- One of four corner legs of a fixture table on which reinforcing cages are set down and aligned.
- Datum: floor, z up, on the leg's axis.
- Top: welded under a mitred corner of 82.6 mm square tube, underside at z = 887.6.
- Bottom: welded to a foot plate, 150 mm square, top at z = 28.6. M10 screws with 16 mm heads stand at (±56, ±56); their key must reach them.
- Loads: 1.5 kN down when someone leans on the corner; 300 N sideways at the top from a clamp.
- Movement at the top under the clamp: below 0.3 mm.
- Quantity: 96 a year.

Sideways stiffness counts here, not strength. Taken as standing alone, a tube 82.55 mm square with 6.35 mm wall gives 300 N x 859³ / 3EI = 0.17 mm, at 6 MPa. The downward load adds less than 1 MPa.

The tube has the same width as the frame above it, so its faces line up with the corner. On the two inner sides a fillet weld runs along the frame's flat underside. On the two outer sides the frame's lower edge is rounded to 11 mm, so the joint opens from 1 mm at the inside of the leg's wall to 11 mm at its outer face; there the weld is laid into this groove. Its sides lie 41 mm from the axis and leave 7 mm beside the heads of the foot screws.

It is S235 stock tube, sawn square at both ends to 859 mm, which is exactly the distance between foot plate and frame. There are no holes: everything else is welded to it or tied round it.

The part in CadQuery (millimetres):

```python
"""Table leg; z = 0 is its lower end, 28.6 mm above the floor."""

import cadquery as cq

T6 = 6.35
TABLE_TUBE = (82.55, 82.55, T6, 11)  # w, h, wall, r
LEG_L = 859


def tube(section, length):
    """Hollow section: upright from z = 0."""
    w, h, wall, r = section
    outer = cq.Workplane("XY").rect(w, h).extrude(length).edges("|Z").fillet(r)
    bore = (
        cq.Workplane("XY")
        .rect(w - 2 * wall, h - 2 * wall)
        .extrude(length)
        .edges("|Z")
        .fillet(r - wall)
    )
    return outer.cut(bore)


def make_table_leg():
    return tube(TABLE_TUBE, LEG_L)


result = make_table_leg()
```
